Two hollow spindles of a robot's shoulder turn one inside the other on a matched pair of 40 x 52 x 7 mm bearings, and this part keeps the inner rings 31 mm apart on the 40 mm inner spindle. Screws clamp it with 4 kN, but its companion between the outer rings, which has a 48.4 mm bore and turns at up to 240 degrees a second relative to it, isn't squeezed at all; the part may therefore shorten by no more than 0.002 mm, or the ground-in preload changes. Each inner ring's flat ends at 43.8 mm diameter, with a shield that turns with the outer ring just beyond, and 200 parts are needed a year.

A plain sleeve no wider than the ring's flat, say 43.6 mm, would have 230 mm² of section. Under 4 kN it would shorten by 0.0028 mm, which is too much. So the body swells to 47 mm between its ends. That doubles the section to 472 mm², and the shortening falls to 4000 × 31 / (472 × 193,000) = 0.0014 mm, or about 0.0015 mm with the narrower ends.

At each end a 1.9 mm chamfer brings the outside back to 43.2 mm. The end faces then touch only the inner rings, and the swollen part stays off the shields. Outside, 0.7 mm remains to the companion's bore. The 40.1 mm bore slides over the spindle.

303 stainless gives the stiffness without plating. The sleeve is turned from tube with 0.1 mm of stock on each end, then ground to length in one set-up with its companion.

CAD program (CadQuery, mm):

```python
"""Spindle inner spacer."""

import cadquery as cq

INNER_BEARING = (40, 52, 7)
INNER_BEARING_Z = (49, 87)
SPACER_SWELL = 1.7                    # the inner spindle's spacer bears the pulley's screws alone, and so has twice the section


def spacer(r_in, r_out, inner_edge, outer_edge, bearing, heights, stock):
    """The two steel spacers of a pair are ground together to one length. Only this one is clamped, and it shortens by less than 0.002,
    so that the matched bearings keep the preload that is ground into them."""
    top = heights[1] - heights[0] - bearing[2]
    return (
        cq.Workplane("XY", origin=(0, 0, -stock))
        .circle(r_out)
        .circle(r_in)
        .extrude(top + 2 * stock)
        .faces("<Z or >Z")
        .edges(cq.selectors.RadiusNthSelector(-1))
        .chamfer(outer_edge + stock)
        .faces("<Z or >Z")
        .edges(cq.selectors.RadiusNthSelector(0))
        .chamfer(inner_edge + stock)
    )


bearing = INNER_BEARING
heights = INNER_BEARING_Z
stock = 0
swell = SPACER_SWELL

result = spacer(bearing[0] / 2 + 0.05, bearing[0] / 2 + (bearing[1] - bearing[0]) * 0.15 + swell, 0.2, 0.2 + swell, bearing, heights, stock)
```
